Where a robot's forearm shaft leaves the elbow housing, this part keeps the bearing in and the grinding dust out. The housing's front face is flat and 110 mm wide, and a 60 × 78 × 10 ball bearing lies flush in it. In front of it the 60 mm journal goes on and turns up to 300°/s, until the shaft steps up to 86 mm diameter, 11 mm from the face. A 60 × 80 × 8 lip seal has to run on that journal. On one side the housing has cross holes close behind its face, so no thread can be cut there within 40° of the horizontal. Forces are small, as the bearing is pressed in. One per robot, ten robots a year.

Seal and bearing share one axis, so a turned ring can hold both. It is 10 mm thick, the most that still leaves 1 mm to the rotating shoulder. The seal's 80 mm seat takes 8 mm of that, and the remaining 2 mm form a lip of 73 mm bore. The lip backs the seal and covers the bearing's outer ring by 2.5 mm, without touching the inner one.

The outside is 104 mm, inside the housing's 110. Six M4 screws stand on a 92 mm circle, midway in the 12 mm wall, with their heads sunk 4.5 mm so that nothing can meet the shaft's shoulder. They sit at 45°, 90° and 135° and the same below. That keeps them off the cross holes and lets the ring go on either way round.

Aluminium 6061 is enough for a cover under little force. It is turned from both ends, then drilled.

The model, in CadQuery:

```python
"""Neck ring."""

import math
import cadquery as cq

CLEAR = {2.5: 2.7, 3: 3.4, 4: 4.5, 5: 5.5, 6: 6.6, 8: 9, 10: 11}
SINK = {3: 6, 4: 8, 5: 9.5, 6: 11, 8: 14.5, 10: 18}
LEAD = 0.5  # lead-in chamfer


def around(pcd, angles):
    return [(pcd / 2 * math.cos(math.radians(a)), pcd / 2 * math.sin(math.radians(a))) for a in angles]


BIG_BEARING = (60, 78, 10)
d, t = 104, 10
screws = around(92, (45, 90, 135, 225, 270, 315))  # its screws keep clear of the housing's cross holes
seal = (60, 80, 8)

cover = (
    cq.Workplane("XY")
    .circle(d / 2)
    .extrude(t)
    .faces(">Z")
    .edges()
    .chamfer(1)
    .faces(">Z")
    .workplane(origin=(0, 0, t))
    .cboreHole(BIG_BEARING[1] - 5, seal[1], seal[2])
    .faces(">Z")
    .edges(cq.selectors.RadiusNthSelector(0))
    .chamfer(LEAD)
    .faces(">Z")
    .workplane(origin=(0, 0, t))
    .pushPoints(screws)
    .cboreHole(CLEAR[4], SINK[4], 4.5)
)

result = cover
```
